A cowl is wanted over the cooling fan at the rear of a pump motor. Air enters from behind and must leave forward along the motor's fins. With the cowl on, a 12 mm test finger may not reach the fan. No live parts lie under it.

Measured from the shaft axis and the motor frame's rear face:

- Fan: 122 mm across, 32 to 52 mm behind the face.
- Shaft end: 48 mm behind, with a slot that a screwdriver must reach from outside.
- Frame: barrel 117 mm across, fins to 135 mm.
- Two M3 bosses: one each side, level with the axis, 7 mm ahead of the face, ends 69 mm from the axis.
- Two stiff ribs, above and below, reach 68.3 mm from the axis and can back up the cowl.
- Terminal box: its wall stands 15.5 mm ahead of the face.

The cowl may end 65 mm behind the face. It is used in sheds and sheltered spots outdoors, 20,000 a year.

Air has to pass where a finger can't, both at the slotted end and at the open mouth. The mouth is 69.2 mm in radius inside, which clears the fins by 1.7 mm and leaves 69.2 - 58.5 = 10.7 mm over the barrel, less than the 12 mm finger.

The end has 36 outer slots, 6 mm at their widest, and 18 inner ones of 3.6 mm. Together they open about 54 cm². The ring at the mouth is at most π × (69.2² - 58.5²) = 43 cm², so the slots don't choke the fan. A 7.5 mm hole in the middle admits the screwdriver.

With no live parts inside and little load, PP will do, and it doesn't rust. It has to be a black, UV-stabilised grade, as daylight makes plain PP brittle outdoors. It is injection-moulded with a 2.3 mm wall. Ribs 2.5 mm high run along the bars between the outer slots and double their depth. A thicker band stiffens the mouth, where two 3.4 mm holes take the screws. The end wall stays 7.7 mm behind the fan.

CAD program (CadQuery, mm):

```python
"""Cowl. z runs forward along the shaft and y up; the motor frame's rear face lies at z = -177."""

import cadquery as cq

COWL_FRONT, COWL_END, COWL_R, COWL_RIBS, COWL_SCREW_X = -161.5, -239, 71, 36, -170


def outline(*corners):
    """A polygon; a third number rounds that corner."""
    points = [c[:2] for c in corners]
    sketch = cq.Sketch().polygon(points + points[:1])
    for u, v, radius in (c for c in corners if len(c) == 3):
        sketch = sketch.reset().vertices(cq.selectors.NearestToPointSelector((u, v, 0))).fillet(radius)
    return sketch.reset()


def turned(*corners):
    """Revolves a half section of (r, z) corners."""
    return cq.Workplane("XZ").placeSketch(outline(*corners)).revolve(360, (0, 0, 0), (0, 1, 0))


def around(tool, radius, count, start=0):
    """Copies of a solid, turned about the Z axis."""
    return (
        cq.Workplane("XY")
        .polarArray(radius, start, 360, count)
        .eachpoint(lambda loc: tool.val().moved(loc))
    )


def cowl_skin(inset):
    return [(0, COWL_FRONT), (COWL_R + 0.5 - inset, COWL_FRONT), (COWL_R - inset, -192, 60), (COWL_R - 3.5 - inset, COWL_END + inset, 17 - inset), (0, COWL_END + inset)]


rib = (
    cq.Workplane("XY", origin=(0, 0, -200))
    .polyline([(40, -1.5), (76, -2.2), (76, 2.2), (40, 1.5)])
    .close()
    .extrude(COWL_END - 4 + 200, taper=0.6)
)
ribs = turned(
    (0, -200), (COWL_R - 0.7, -200), (COWL_R - 1.1, COWL_END - 2.5, 15), (0, COWL_END - 2.5)
).intersect(around(rib, 0, COWL_RIBS))

# the stepped band at the mouth
notches = (
    cq.Workplane("XY", origin=(0, 0, -191))
    .polarArray(COWL_R, 45, 360, 4)
    .rect(30, 20)
    .extrude(12, taper=3)
)
band = turned(
    (0, COWL_FRONT), (COWL_R + 2, COWL_FRONT), (COWL_R + 1.75, -189, 0.5), (0, -189)
).cut(notches)

gap = (
    cq.Workplane("XY", origin=(0, 0, COWL_END - 3))
    .polyline([(40, -1.7), (65.5, -3), (65.5, 3), (40, 1.7)])
    .close()
    .extrude(-215 - (COWL_END - 3), taper=0.6)
)
slot = (
    cq.Workplane("XY", origin=(0, 0, COWL_END))
    .placeSketch(cq.Sketch().rect(18, 3.6).vertices().fillet(1.5).reset())
    .extrude(3, taper=1)
)
# reaches the shaft's slot
shaft_hole = cq.Workplane("XY", origin=(0, 0, COWL_END)).circle(7.5 / 2).extrude(3, taper=1)
screw_holes = cq.Workplane("YZ", origin=(0, 0, COWL_SCREW_X)).circle(3.4 / 2).extrude(80, both=True)

cowl = (
    turned(*cowl_skin(0))
    .union(ribs)
    .union(band)
    .cut(turned(*cowl_skin(2.3)))
    .cut(around(gap, 0, COWL_RIBS, 180 / COWL_RIBS))
    .cut(around(slot, 27, COWL_RIBS // 2))
    .cut(shaft_hole)
    .cut(screw_holes)
)

result = cowl
```
